As a carriage moves along a slotted cylinder it must part two steel bands that close the slot, without creasing them. This part leads the way at each end of the carriage's neck. Heights are from the lower band's top face at rest, lengths from the carriage's middle.

- Slot: 3.4 mm wide.
- Bands at rest: lower 0.15 mm thick; upper 0.1 mm thick, its underside at 2.35 mm. Both hard-rolled steel, yield about 650 MPa, flexed at every pass.
- At 18 mm, where the neck ends, the upper band must clear metal at 4.95 mm and the lower band metal at -2.55 mm.
- The upper band must be down again by 40 mm, the lower one home by 42 mm.
- Fixing point: a 2.5 mm round keyhole at 17.1 mm, 1.05 mm up, open towards the end.
- Greased, 0.5 m/s, both directions. Make 6,000 a year.

The bands rub on this part all their lives, so it is acetal: a flat moulded wedge, 2 mm thick, which leaves 0.7 mm a side in the slot.

Its two edges are the curves that the bands should take. Each is a pair of arcs that meet smoothly and end level at the foot, so no band is bent over a corner. The tightest radii are about 63 mm for the upper band and 85 mm for the lower. These lie in the hollow outer arcs, though, where nothing presses the bands against the wedge. Held level at their feet, the bands leave it at about 21 and 18 mm and bend to radii of about 40 and 54 mm. Bending stress is then E x t / 2R, about 250 and 280 MPa, well below the 650 MPa yield. Each pass also bends them the other way over the crest, so the lower band, the worse of the two, swings by about ±195 MPa. The fatigue limit of strip this hard is some 280 MPa, 0.4 of its strength.

At the neck the wedge is 8.1 mm high and holds the bands about 0.3 mm clear of the metal. It stops at 32 mm, where it is still about 3.5 mm high. From where they leave it, at about 21 and 18 mm, the bands run down to their feet unsupported.

An eight-sided knob, 2.7 mm over its corners, presses into the 2.5 mm keyhole. The corners crush, so it holds without a screw.

CAD program (build123d, mm):

```python
"""Band separator. A wedge in the slot, clear of its walls: its ramps are the two bands' waves.
Y counts from the carriage's middle, Z from the cylinder's underside: the lower band's top face at rest is at Z = 21.65."""

from build123d import *

BORE_H = 14
BORE_Z = 14.5
BORE_TOP = BORE_Z + BORE_H / 2
DUST_Z = 24
SEAL_T = 0.15
SEAL_Z = BORE_TOP + SEAL_T
DUST_WAVE, SEAL_WAVE = (4.2, 27, 40), (-4, 26, 42)
CRUSH = 0.1
NECK_Y = 18
KEY_Y, KEY_Z, KEY_D, SEPARATOR_T, SEPARATOR_Y = 17.1, 22.7, 2.5, 2, 32


def wave_line(z, wave):
    """Half a wave in side view, of the band's face that rests at z."""
    height, turn, foot = wave
    middle = (turn, z + height * (foot - turn) / foot)
    with BuildLine(mode=Mode.PRIVATE) as line:
        TangentArc((0, z + height), middle, tangent=(1, 0))
        TangentArc((foot, z), middle, tangent=(-1, 0))
    return line.edges()


ramps = [wave_line(DUST_Z, DUST_WAVE), wave_line(SEAL_Z, SEAL_WAVE)]
with BuildPart() as wedge:
    with BuildSketch(Plane.YZ):
        with BuildLine():
            for upper, lower in zip(*ramps):
                add([upper, lower])
                Line(upper @ 0, lower @ 0)
        make_face()
        with Locations((NECK_Y, KEY_Z)):
            Rectangle(SEPARATOR_Y - NECK_Y, BORE_H, align=(Align.MIN, Align.CENTER), mode=Mode.INTERSECT)
        with Locations((KEY_Y, KEY_Z)):  # a knob whose corners crush in the neck's keyhole
            RegularPolygon(KEY_D / 2 + CRUSH, 8)
    extrude(amount=SEPARATOR_T / 2, both=True)

result = wedge.part
```
